The long middle of a robot's forearm runs between two end flanges and carries the wrist.

1. The flanges' faces are 1,105 mm apart. Each flange has a plug that will be turned to suit this part's bore.
2. Two 8 mm pins lock the wrist-end plug. They lie opposite each other, 30 mm from that end, and are put in from outside.
3. Four aluminium ribs, 530 mm long, will be welded along the outside from the elbow end.
4. A cable bundle needs a 40 mm way through.
5. Bending at the elbow end peaks at an estimated 2,600 N m.
6. A 15 kg load at the wrist centre, 1,500 mm from the elbow end, may lower it by 1 mm at most.
7. The outside must stay within a radius of 75 mm, ribs excepted.

Forty a year; weight counts.

Stock pipe gives a round, light section with no tooling, so I saw it from 6061-T6, 114.3 mm outside with a 9.525 mm wall, to 1,105 mm. It weighs about 9.4 kg and welds to the ribs.

Stiffness sets the size. The second moment is 4.34 million mm⁴, so 147 N at 1,500 mm bends the bare tube 0.55 mm, and the ribs reduce that.

At the peak of 2,600 N m the bare tube sees 2.6 million / 75,900 = 34 MPa. Welding softens this alloy, but even near the welds it should yield only at around 100.

The 95 mm bore leaves the plugs a wide seat, with room for the cable way through them. Two cross holes, 30 mm from the wrist end, are 8.5 mm wide, so the 8 mm pins pass freely and grip in the plug.

The part in CadQuery (millimetres):

```python
"""Forearm tube, along z. z = 0 is the elbow's axis; the tube's elbow end is at z = 350, its wrist end at z = 1455."""

import cadquery as cq

ROOT_Z = 350
NOSE_Z = (1455, 1470)
PIPE_D = 114.3
PIPE_WALL = 9.525
NOSE_PLUG = (60, 70)
NOSE_PIN = (8, 20)
NOSE_PIN_Z = NOSE_Z[0] - NOSE_PLUG[0] / 2
PIPE_Z = (ROOT_Z, NOSE_Z[0])

tube = (
    cq.Workplane("XY", origin=(0, 0, PIPE_Z[0]))
    .circle(PIPE_D / 2)
    .circle(PIPE_D / 2 - PIPE_WALL)
    .extrude(PIPE_Z[1] - PIPE_Z[0])
)
pin_holes = (
    cq.Workplane("YZ", origin=(0, 0, NOSE_PIN_Z))
    .circle((NOSE_PIN[0] + 0.5) / 2)
    .extrude(PIPE_D / 2 + 1, both=True)
)

result = tube.cut(pin_holes)
```
